A walking toy robot's gearbox closes with this half, which also has to support a smoke pump high above the gears.

Datum: crank axis on the joint plane; positions are (forward, up), depths run away from the joint, in mm.
- Smoke unit: a flat tab 12 wide, fixed by 2.6 screws at (25.2, 69.8) and (25.2, 79.8), with its seat at depth 4. The pump's axis is at depth 25.3 and its cylinder begins at 14.2.
- Room for the support: 15 to 38 forward, up to 96 high.
- Gear pins: 2 diameter, ending at depth 11.75, at (29.5, 2.1), (23.7, -6.2) and (15.7, 0).
- Crank journal: 7 diameter, depth 11 to 20.5.
- Leg shafts: 4 diameter, at (-10.3, -28.2) and (13.7, -28.2); thighs begin at depth 14.7.
- Case screws, 2.6, arrive through the other half at (1.7, -21.2), (11.2, 16.8) and (32.7, -16.2).
- Chest pillar: depth 32, 15.2 below the axis, face 39 forward; its 2.6 screw enters from behind.
- A jammed pump pushes with 40 N.
- 100,000 a year.

The pump's rod runs from the crank, so the pump should stand on the same piece as the crank's bearing. A mast moulded in one with the case does that, and no bracket can shift between them.

The mast is a channel 17 mm wide and 9 mm deep with 2 mm walls, and rises about 62 mm above the case. A jammed pump pulls about 15 mm to one side of it: 40 N × 15 mm is 0.6 N m, or roughly 8 MPa in the channel. The pump stands 25 mm ahead of the crank, so its 84 mm rod leans by up to 21° and also pushes it forward, with up to 14 N about 54 mm above the case: 0.8 N m across the channel, or 3 MPa more. PA6 carries the 11 MPa in all. The channel opens toward the joint, so the core that forms the case also forms the mast. Two bosses inside it take the smoke unit's screws.

Three more bosses at the joint take the case screws. The gear pins run in blind 2.1 mm holes. The crank bearing stands out to 20.2 mm, for about 9 mm of journal. A side arm with an open-ended slot reaches the chest pillar.

CAD program (build123d, mm):

```python
"""Gearbox right. x runs away from the joint, y forward and z up, from the robot's middle at floor level; the crank axis lies at y = -11.7, z = 168.2."""

import math
from build123d import *

WALL = 2
DRAFT = 1.2
RIB_DRAFT = 0.6
SCREW_D, PILOT_D, CLEAR_D, BOSS_D, WELL_D, WELL_WALL = 2.6, 2.2, 2.9, 5.8, 5.6, 1.4
SHAFT_D = 4
LEAD = 0.3
HIP_Y = -22
HIP_Z = 140
LEG_X = 37
BAR_OFFSET = 24
CRANK_REACH = 30
CRANK_LEAN = 20
LEG = [(14, -36, 31.5, 31.5, 14), (40, -36, 27.8, 27.8, 14), (50, -35, 25.8, 26.2, 13), (70, -18.5, 21, 22.7, 5), (81, -15.5, 20.5, 22.4, 4), (102, -13.3, 20, 22.3, 4), (112, -11.6, 16, 22.3, 4),
       (118, -10.6, 14.1, 22.3, 4), (122, -10.3, 12.8, 22.3, 4.5), (126, -13.8, 12.2, 22.3, 7), (131, -17, 11.8, 22.3, 10), (150, -17, 11.8, 22.3, 10)]
MODULES = (0.5, 0.5, 0.5, 0.6)
SHIFT = 0.3
WHEEL_SHIFT = -0.1
STAGES, STAGE_ANGLES = [(8, 32), (10, 30), (10, 30), (12, 40)], (73, 55, -38, 0)
GEAR_PIN_D = 2
CASE_X = 13
CASE = [(-30, 133, 6), (14, 133, 8), (33, 154, 8), (36, 194, 12), (2, 194, 6), (-28, 180, 10)]
CASE_SCREWS, CASE_LUG = [(-10, 147), (-0.5, 185), (21, 152)], (32, 26, 153)
MAST_Y, MAST_SCREWS, MAST_FACE, MAST_TOP = (5, 22), (238, 248), 4, 256
MOTOR_D = 23.8
MOTOR_HOLES = 14
CRANK_JOURNAL = 7
LEVER_X = 23
CRANK_AT = (HIP_Y + CRANK_REACH * math.sin(math.radians(CRANK_LEAN)), HIP_Z + CRANK_REACH * math.cos(math.radians(CRANK_LEAN)))


def tan(degrees):
    return math.tan(math.radians(degrees))


def polar(r, degrees, about=(0, 0)):
    return about[0] + r * math.cos(math.radians(degrees)), about[1] + r * math.sin(math.radians(degrees))


def point(axis, a, b, h):
    """The point at height h along the axis, over (a, b) on the two other axes."""
    return Vector({"x": (h, a, b), "y": (a, h, b), "z": (a, b, h)}[axis])


def rect(a0, a1, b0, b1, r=0):
    return [(a0, b0, r), (a1, b0, r), (a1, b1, r), (a0, b1, r)]


def corners(points):
    """Each corner of an outline: its place, its radius and the ways to its neighbours."""
    spots = [Vector(p[0], p[1]) for p in points]
    for k, p in enumerate(points):
        yield spots[k], p[2] if len(p) > 2 else 0, (spots[k - 1] - spots[k]).normalized(), (spots[(k + 1) % len(spots)] - spots[k]).normalized()


def outline(points, place):
    """A closed wire through corners (a, b) or (a, b, radius); place puts (a, b) in space."""
    runs = []
    for p, r, back, ahead in corners(points):
        half = math.radians(back.get_angle(ahead)) / 2
        run = [p + back * (r / math.tan(half)), p + (back + ahead).normalized() * (r / math.sin(half) - r), p + ahead * (r / math.tan(half))] if r else [p]
        runs.append([place(v.X, v.Y) for v in run])
    edges = []
    for run, following in zip(runs, runs[1:] + runs[:1]):
        edges += [Edge.make_three_point_arc(*run)] if len(run) > 1 else []
        edges.append(Edge.make_line(run[-1], following[0]))
    return Wire(edges)


def inset(points, t):
    """The outline moved inward by t."""
    way = math.copysign(1, sum(p[0] * q[1] - q[0] * p[1] for p, q in zip(points, points[1:] + points[:1])))
    out = []
    for p, r, back, ahead in corners(points):
        n0, n1 = Vector(back.Y, -back.X) * way, Vector(-ahead.Y, ahead.X) * way
        q = p + (n0 + n1) * (t / (1 + n0.dot(n1)))
        out.append((q.X, q.Y, r and max(r - t * math.copysign(1, ahead.cross(back).Z * way), 0.3)))
    return out


def layers(points, axis, levels, ruled=True):
    """An outline lofted through levels (height, inset)."""
    return Solid.make_loft([outline(inset(points, t), lambda a, b: point(axis, a, b, h)) for h, t in levels], ruled)


def prism(points, axis, h0, h1, draft=DRAFT):
    """An outline drawn from h0 to h1; it narrows by the draft."""
    if draft:
        return layers(points, axis, [(h0, 0), (h1, abs(h1 - h0) * tan(draft))])
    return Solid.extrude(Face(outline(points, lambda a, b: point(axis, a, b, h0))), point(axis, 0, 0, h1 - h0))


def turned(profile, axis, at=(0, 0), ring=False):
    """A profile of (radius, height) turned about the axis; unless it is a ring, it is closed along the axis."""
    profile = list(profile) if ring else [*([(0, profile[0][1])] if profile[0][0] else []), *profile, *([(0, profile[-1][1])] if profile[-1][0] else [])]
    face = Face(outline(profile, lambda r, h: point(axis, *polar(r, 80, at), h)))
    return Solid.revolve(face, 360, Axis(point(axis, *at, 0), point(axis, 0, 0, 1)))


def peg(d, axis, at, h0, h1, draft=0):
    """A pin of diameter d at h0, which narrows toward h1 by the draft."""
    return turned([(d / 2, h0), (d / 2 - abs(h1 - h0) * tan(draft), h1)], axis, at)


def boss(axis, at, seat, root, d=BOSS_D):
    """A screw boss from its seat back to the wall."""
    return peg(d, axis, at, seat, root, -RIB_DRAFT)


def pilot(axis, at, seat, floor):
    """The cored hole in a boss, with a lead-in."""
    way = math.copysign(1, floor - seat)
    return turned([(SCREW_D / 2, seat - way * 0.01), (PILOT_D / 2, seat + way * 0.4), (PILOT_D / 2 - (abs(floor - seat) - 0.4) * tan(RIB_DRAFT), floor)], axis, at)


def lead_in(d, axis, at, face, way):
    """The chamfer at the mouth of a bore, which runs that way from the face."""
    return turned([(d / 2 + LEAD + 0.5, face - way * 0.5), (d / 2 - 0.2, face + way * (LEAD + 0.2))], axis, at)


def well(axis, at, seat, mouth, t=0):
    """The tube in which a screw's head is sunk, from the boss that it meets out to the wall."""
    return peg(WELL_D + 2 * (WELL_WALL - t), axis, at, seat + math.copysign(t, mouth - seat), mouth, -RIB_DRAFT)


def well_bore(axis, at, seat, mouth):
    way = math.copysign(1, mouth - seat)
    return turned([(CLEAR_D / 2, seat - way), (CLEAR_D / 2, seat + way * WALL), (WELL_D / 2, seat + way * WALL), (WELL_D / 2 + abs(mouth - seat) * tan(RIB_DRAFT), mouth)], axis, at)


def well_socket(axis, at, seat, mouth):
    """The ring on a well's end that locates the boss of the other half."""
    way, inner, outer = math.copysign(1, seat - mouth), BOSS_D / 2 + 0.12, WELL_D / 2 + WELL_WALL
    return turned([(inner, seat), (inner + 0.15, seat + way * 1.2), (outer - 0.05, seat + way * 1.2), (outer, seat)], axis, at, ring=True)


CRANK_SHAFT_L = 2 * (LEVER_X - 2.5)


def shaft_places():
    """Motor, three gear pins and crank shaft, in (y, z)."""
    places = [CRANK_AT]
    for teeth, module, angle in reversed(list(zip(STAGES, MODULES, STAGE_ANGLES))):
        places.insert(0, polar(module * (sum(teeth) / 2 + SHIFT + WHEEL_SHIFT), angle, places[0]))
    return places


SHAFTS = shaft_places()
MOTOR_SCREWS = [polar(MOTOR_HOLES / 2, STAGE_ANGLES[0] + a, SHAFTS[0]) for a in (-90, 90)]
CRANK_BACK = CRANK_SHAFT_L / 2


def case_form(t, side):
    form = prism(inset(CASE, t), "x", -side * 0.5 * (t > 0), side * (CASE_X - t))
    if side > 0:  # the mast that carries the smoke unit
        mast = prism(inset(rect(*MAST_Y, CASE[3][1] - WALL, MAST_TOP, 1), t), "x", MAST_FACE - 0.5 * (t > 0), CASE_X - t)
        form = form.fuse(mast)
    return form


side = 1

shafts = [(HIP_Y, HIP_Z), (HIP_Y + BAR_OFFSET, HIP_Z)]
x, y, z = CASE_LUG
outer, bearing = side * CASE_X, CRANK_JOURNAL / 2
with BuildPart() as case:
    add(case_form(0, side))
    add(prism(rect(y - 1.5, y + 1.5, z - 5, z + 5), "x", outer - side, side * (x + 4), RIB_DRAFT))
    add([peg(8.4, "x", at, outer, side * (LEG_X - LEG[-1][3] - 0.3), DRAFT) for at in shafts])
    add(peg(CRANK_JOURNAL + 2 * WALL, "x", CRANK_AT, outer, side * (CRANK_BACK - 0.3), DRAFT))
    if side > 0:
        mast = [(sum(MAST_Y) / 2, h) for h in MAST_SCREWS]
        add(case_form(WALL, side).cut(*(boss("x", at, 0, outer) for at in CASE_SCREWS), *(boss("x", at, MAST_FACE, outer) for at in mast)), mode=Mode.SUBTRACT)
        add([pilot("x", at, 0, CASE_X - 1.3) for at in CASE_SCREWS] + [pilot("x", at, MAST_FACE, CASE_X - 1.2) for at in mast], mode=Mode.SUBTRACT)
    else:
        add(turned([(MOTOR_D / 2 + 0.1, outer), (MOTOR_D / 2 + 0.3, outer - 5), (MOTOR_D / 2 + 1.5, outer - 5), (MOTOR_D / 2 + 1.7, outer)], "x", SHAFTS[0], ring=True))
        add(case_form(WALL, side).cut(*(well("x", at, 0, outer) for at in CASE_SCREWS)), mode=Mode.SUBTRACT)
        add([well_socket("x", at, 0, outer) for at in CASE_SCREWS])
        add([well_bore("x", at, 0, outer - 6) for at in CASE_SCREWS], mode=Mode.SUBTRACT)
        add([peg(6.3, "x", SHAFTS[0], 0, outer), *(peg(2.3, "x", at, 0, outer) for at in MOTOR_SCREWS)], mode=Mode.SUBTRACT)
    add([peg(4.4, "x", at, side * (CASE_X - WALL + 0.5), side * (CASE_X - 3.2)) for at in SHAFTS[1:4]])
    add([peg(GEAR_PIN_D + 0.1, "x", at, 0, side * (CASE_X - 0.85)) for at in SHAFTS[1:4]], mode=Mode.SUBTRACT)
    add(turned([(bearing + 0.02, 0), (bearing + 0.02, outer), (bearing + 0.11, side * CRANK_BACK)], "x", CRANK_AT), mode=Mode.SUBTRACT)
    add([peg(SHAFT_D + 0.15, "x", at, 0, side * 16) for at in shafts], mode=Mode.SUBTRACT)
    add([lead_in(SHAFT_D + 0.15, "x", at, side * (LEG_X - LEG[-1][3] - 0.3), -side) for at in shafts], mode=Mode.SUBTRACT)
    add(prism([(side * (x - 1.5), z - 1.45, 1.3), (side * (x + 5), z - 1.7), (side * (x + 5), z + 1.7), (side * (x - 1.5), z + 1.45, 1.3)], "y", y - 2, y + 2, 0), mode=Mode.SUBTRACT)

result = case.part
```
